This piece joins a slider's body to its motor mount and holds the screw's thrust bearings. Sizes run from the body joint (x), centre plane (y, left positive looking toward the motor) and bed (z).

- Body: M3 threads at y ±14.5, z 5.5 and 15.5; top at z 33.
- Screw axis z 24. Two bearings, 15 across, fill x 5 to 15; their retainer takes two M3 at y ±11.
- Mount at x 23: 40 wide, z 0.5 to 46; spigot 33 x 1.5; M2.5 screws at y ±7.5, z 5.25 and 41.25.
- Guide blocks, 20 wide, z 7.5 to 15.5, enter 3.8; the rail, 9 wide, z 5.5 to 12, enters 3.5.
- Bumper ring, 14 across, on the axis: 800 N blows.
- Band clamp 24.7 x 5.2 on z 33, two M2.5 at x 2.8, 19.5 apart.
- Bed pin, 3 across and 4 high, at x 7.5, y -7.5.
- A 1.3 mm key reaches the axis from below at x 20.25.

10,000 a year.

So many faces in one small block suit a die casting in A380, cored to walls of about 2.2 mm and drafted 1 degree outside. Joints and seats carry 0.3 of stock. The bearing seat and the 33 mm recess are cut in one set-up, so the motor lines up with the screw.

The seat is 15 across behind an 11 mm shoulder. It ends at x 14.8, so the outer rings stand 0.2 proud and the retainer presses on them, not on the casting. A 20 mm boss and a cross web carry the seat and the retainer's threads.

At the joint, a bay 22 x 11.4 and 4.7 deep takes the rail and blocks, with a thickened wall behind it. The bumper sits 1 deep. The blow tips the housing on its lower edge, so the upper body screws take about 560 N each. The roof slopes up at 39 degrees from body to mount, notched for the clamp. A 3 mm hole in the sole passes the key.

The part in FreeCAD (millimetres):

```python
"""Bearing housing."""

import math
import FreeCAD as App
import Part
from FreeCAD import Vector

WIDTH, HEIGHT = 40, 46
SOLE_GAP = 0.5  # only the body touches the machine's bed
MID_Z = (HEIGHT + SOLE_GAP) / 2
AXIS_Z = 24
STOCK = 0.3
LEAD_IN = 0.3  # chamfer at the mouth of the bearing seat
CLEAR = {2: 2.4, 2.5: 2.9, 3: 3.4}  # clearance holes by thread
BODY_L = 530
BODY_H = 33
TIE_Y = 14.5
TIE_LOW = 5.5
TIE_HIGH = 15.5
HOUSING_TIES = [(s * TIE_Y, z) for s in (-1, 1) for z in (TIE_LOW, TIE_HIGH)]
BAY_W, BAY_H, BAY_R, BAY_Z, BAY_DEPTH = 22, 11.4, 1.2, 10.5, 5  # for rail, blocks and the bumpers' stroke
DOWEL_D = 3
CLAMP_PITCH = 19.5
CLAMP_OFFSET = 2.8
CLAMP_TAP = 5.6
PLATE_T = 7
HOUSING_L, SLOPE_Z, SLOPE_ANGLE, SLOPE_R = 23, 32.5, 39, 2
HOUSING_DRAFT = 1
NOTCH_L, NOTCH_W, NOTCH_R = 6.5, 26, 2.5
FRONT_WALL, WALL, CORE_DRAFT, SHOULDER_X, SHOULDER_D = 4, 2.2, 2.2, 5, 11
SEAT_BOSS_D, RIB_W, RIB_L, WEB_W, PAD_T = 20, 5.2, 10, 6.6, 5.5  # metal round the bearings and the screws
SPOT_D, SPOT_X = 6, FRONT_WALL - STOCK  # seats of the body screws
SPIGOT_D = 33
SPIGOT_RECESS = 2
MOUNT_HOLES = [(y, MID_Z + z) for y in (-7.5, 7.5) for z in (-18, 18)]
MOUNT_TAP, RETAINER_TAP = 8, 7.4
LOCATING_HOLE, LOCATING_DEPTH = Vector(7.5, MOUNT_HOLES[0][0], 0), 5  # blind, in a rib
KEY_HOLE_D = 3  # through the sole, for the driver of the lock nut's set screw
CORNER_R = 0.5
FIXED_D = 15
FIXED_W = 5
SEAT_END = SHOULDER_X + 2 * FIXED_W - 0.2  # the outer rings stand proud; the retainer clamps them with 0.6 Nm on each screw
RETAINER_PITCH = 22
LOCK_L = 7.5
LOCK_FLATS = 13
LOCK_NOSE_L = 3
LOCK_SET_PLACE = App.Placement(Vector(0, LOCK_FLATS / 2, (LOCK_L + LOCK_NOSE_L) / 2),
                               App.Rotation(Vector(1, 0, 0), -90))
BUMPER_D = 14
BUMPER_SEAT = 1
BUMPER_SEAT_D = BUMPER_D + 0.1
X_HOUSING = PLATE_T + BODY_L
X_FIXED = X_HOUSING + SHOULDER_X
X_LOCK = X_FIXED + 2 * FIXED_W
KEY_HOLE = Vector(X_LOCK - X_HOUSING + LOCK_SET_PLACE.Base.z, 0, 0)


def pair(pitch, z):
    return [(-pitch / 2, z), (pitch / 2, z)]


def lean(length, taper):
    return abs(length) * math.tan(math.radians(taper))


def outline(x, z, half):
    """Closed wire on the cross plane at x, from its lower half and the same turned about (0, z).

    Each step holds the end of a line, or a middle point and the end of an arc, as y and z.
    """
    steps = half + [[(-py, 2 * z - pz) for py, pz in step] for step in half]
    here = Vector(x, *steps[-1][-1])
    edges = []
    for step in steps:
        points = [Vector(x, py, pz) for py, pz in step]
        if len(points) == 1:
            edges.append(Part.LineSegment(here, points[0]).toShape())
        else:
            edges.append(Part.Arc(here, points[0], points[1]).toShape())
        here = points[-1]
    return Part.Wire(edges)


def rectangle(x, inset, width, height, z, radius=0):
    w, low = width / 2 - inset, z - height / 2 + inset
    if not radius:
        return outline(x, z, [[(-w, low)], [(w, low)]])
    r = radius - inset
    k = r * (1 - math.sqrt(0.5))
    return outline(x, z, [
        [(-w, low + r)],
        [(-w + k, low + k), (-w + r, low)],
        [(w - r, low)],
        [(w - k, low + k), (w, low + r)],
    ])


def mouth(x, inset):
    """The hollow's section, with a notch for each screw rib."""
    w, low = WIDTH / 2 - WALL - inset, SOLE_GAP + WALL + inset
    r = 1.8 - inset
    k = r * (1 - math.sqrt(0.5))
    s = RIB_W / 2 + inset
    rib_z = MOUNT_HOLES[0][1] - 1 + (RIB_L + 2 - RIB_W) / 2
    half = [[(-w, low + r)], [(-w + k, low + k), (-w + r, low)]]
    for y in (MOUNT_HOLES[0][0], -MOUNT_HOLES[0][0]):
        half += [
            [(y - s - r, low)],
            [(y - s - k, low + k), (y - s, low + r)],
            [(y - s, rib_z)],
            [(y, rib_z + s), (y + s, rib_z)],
            [(y + s, low + r)],
            [(y + s + k, low + k), (y + s + r, low)],
        ]
    half += [[(w - r, low)], [(w - k, low + k), (w, low + r)]]
    return outline(x, MID_Z, half)


def boss(x, inset):
    """The section of the bearing boss and its web."""
    radius, w, h = SEAT_BOSS_D / 2 + STOCK - inset, WIDTH / 2 - inset, WEB_W / 2 - inset
    r = 1.5 + inset
    reach = radius + r
    cz = h + r
    cy = math.sqrt(reach ** 2 - cz ** 2)
    # touching point on the circle and middle of the fillet
    ty, tz = cy * radius / reach, AXIS_Z - cz * radius / reach
    uy, uz = cy / reach, 1 + cz / reach
    size = math.hypot(uy, uz)
    my, mz = cy - r * uy / size, AXIS_Z - cz + r * uz / size
    return outline(x, AXIS_Z, [
        [(-w, AXIS_Z - h)],
        [(-cy, AXIS_Z - h)],
        [(-my, mz), (-ty, tz)],
        [(0, AXIS_Z - radius), (ty, tz)],
        [(my, mz), (cy, AXIS_Z - h)],
        [(w, AXIS_Z - h)],
    ])


def tapered(profile, x, length, taper, *size):
    """Solid from a profile at x, narrowing along its length."""
    return Part.makeLoft([profile(x, 0, *size), profile(x + length, lean(length, taper), *size)], True, True)


def tapered_pin(radius, x, length, taper):
    return Part.makeCone(radius, radius - lean(length, taper), abs(length),
                         Vector(x, 0, AXIS_Z), Vector(math.copysign(1, length), 0, 0))


def prism(points):
    """Solid across the whole width from points in x and z."""
    corners = [Vector(x, -WIDTH, z) for x, z in points]
    return Part.Face(Part.makePolygon(corners + corners[:1])).extrude(Vector(0, 2 * WIDTH, 0))


def bores(diameter, start, end, points=((0, AXIS_Z),)):
    """Cylinders along x between two cross planes."""
    return [Part.makeCylinder(diameter / 2, end - start, Vector(start, y, z), Vector(1, 0, 0)) for y, z in points]


def housing_core():
    """The hollow of the housing, between four screw ribs and under the slope."""
    rear = HOUSING_L + STOCK
    roof = [(x, SLOPE_Z - 3 + x * math.tan(math.radians(SLOPE_ANGLE))) for x in (rear, NOTCH_L + WALL)]
    core = tapered(mouth, rear, FRONT_WALL - rear, CORE_DRAFT)
    core = core.common(prism([(FRONT_WALL, 0), (rear, 0), *roof, (NOTCH_L + WALL, BODY_H - 1.5),
                              (PAD_T, BODY_H - 3), (PAD_T, BODY_H - 7), (FRONT_WALL, BODY_H - 9)]))
    core = core.cut(tapered(boss, FRONT_WALL, SEAT_END + STOCK - FRONT_WALL, CORE_DRAFT))
    # the wall behind the guide's bay
    core = core.cut(tapered(rectangle, FRONT_WALL, 2.3, 10, BAY_W + 4, AXIS_Z, AXIS_Z / 2))
    return core.makeFillet(0.8, [e for e in core.Edges if e.CenterOfMass.x < rear - 1])


def housing_casting():
    core = housing_core()
    casting = tapered(rectangle, HOUSING_L + STOCK, -HOUSING_L - 2 * STOCK, HOUSING_DRAFT,
                      WIDTH, HEIGHT - SOLE_GAP, MID_Z)
    low, high = [(x, SLOPE_Z + x * math.tan(math.radians(SLOPE_ANGLE))) for x in (-5, HOUSING_L + 5)]
    casting = casting.cut(prism([low, high, (low[0], high[1])]))
    across = sorted([e for e in casting.Edges if abs(e.CenterOfMass.y) < 1], key=lambda e: e.CenterOfMass.z)
    casting = casting.makeFillet(SLOPE_R, [across[-2]])
    casting = casting.makeFillet(CORNER_R, [e for e in casting.Edges if abs(e.CenterOfMass.y) > 1
                                            and 0 < e.CenterOfMass.x < HOUSING_L])
    casting = casting.cut(core)
    casting = casting.cut(tapered_pin(FIXED_D / 2 - STOCK, SEAT_END + STOCK, SHOULDER_X - SEAT_END, 3))
    casting = casting.cut(tapered_pin(SHOULDER_D / 2 - STOCK, -STOCK, SHOULDER_X + 1.5, 4.5))
    casting = casting.cut(tapered_pin(BUMPER_D / 2 - STOCK, -STOCK, BUMPER_SEAT, 15))
    bay = tapered(rectangle, -STOCK, BAY_DEPTH, 4.5, BAY_W, BAY_H, BAY_Z, BAY_R)
    bay = bay.makeFillet(0.6, [e for e in bay.Edges if e.CenterOfMass.x > BAY_DEPTH - STOCK - 0.01])
    casting = casting.cut(bay)
    return casting.cut(tapered(rectangle, -STOCK, NOTCH_L - STOCK, 4,
                               NOTCH_W - NOTCH_R, 10, BODY_H + STOCK + 5, 1.5))


casting = housing_casting()
housing = casting.common(Part.makeBox(HOUSING_L, 2 * WIDTH, 2 * HEIGHT, Vector(0, -WIDTH, 0)))

retainer_holes = pair(RETAINER_PITCH, AXIS_Z)
retainer_seat = Part.makeBox(1, RETAINER_PITCH, 10, Vector(SEAT_END, -RETAINER_PITCH / 2, AXIS_Z - 5))
retainer_seat = retainer_seat.multiFuse(
    bores(10, SEAT_END, SEAT_END + 1, retainer_holes) + bores(SEAT_BOSS_D + 2, SEAT_END, SEAT_END + 1)
).removeSplitter()

notch = Part.makeBox(2 * NOTCH_L, NOTCH_W, HEIGHT - BODY_H, Vector(-NOTCH_L, -NOTCH_W / 2, BODY_H))
notch = notch.makeFillet(NOTCH_R, [e for e in notch.Edges
                                   if abs(e.CenterOfMass.z - (BODY_H + HEIGHT) / 2) < 0.1])

tools = bores(FIXED_D, SHOULDER_X, HOUSING_L)
tools += bores(SPIGOT_D, HOUSING_L - SPIGOT_RECESS, HOUSING_L)
tools.append(retainer_seat)
tools += bores(SHOULDER_D, 0, SEAT_END)
tools += bores(BUMPER_SEAT_D, 0, BUMPER_SEAT)
tools.append(Part.makeCone(FIXED_D / 2 + LEAD_IN, FIXED_D / 2 - LEAD_IN, 2 * LEAD_IN,
                           Vector(SEAT_END, 0, AXIS_Z), Vector(-1, 0, 0)))
tools += bores(SPOT_D, SPOT_X, HOUSING_L, HOUSING_TIES)
tools += bores(CLEAR[3], 0, HOUSING_L, HOUSING_TIES)
tools += bores(3, SEAT_END - RETAINER_TAP, SEAT_END, retainer_holes)
tools += bores(2.5, HOUSING_L - MOUNT_TAP, HOUSING_L, MOUNT_HOLES)
tools.append(notch)
for y in (-CLAMP_PITCH / 2, CLAMP_PITCH / 2):
    tools.append(Part.makeCylinder(2.5 / 2, CLAMP_TAP, Vector(CLAMP_OFFSET, y, BODY_H - CLAMP_TAP)))
tools.append(Part.makeCylinder(DOWEL_D / 2, LOCATING_DEPTH, LOCATING_HOLE))
tools.append(Part.makeCylinder(KEY_HOLE_D / 2, 2 * WALL, KEY_HOLE))
for tool in tools:
    housing = housing.cut(tool)

result = housing.removeSplitter()
Part.show(result)
```
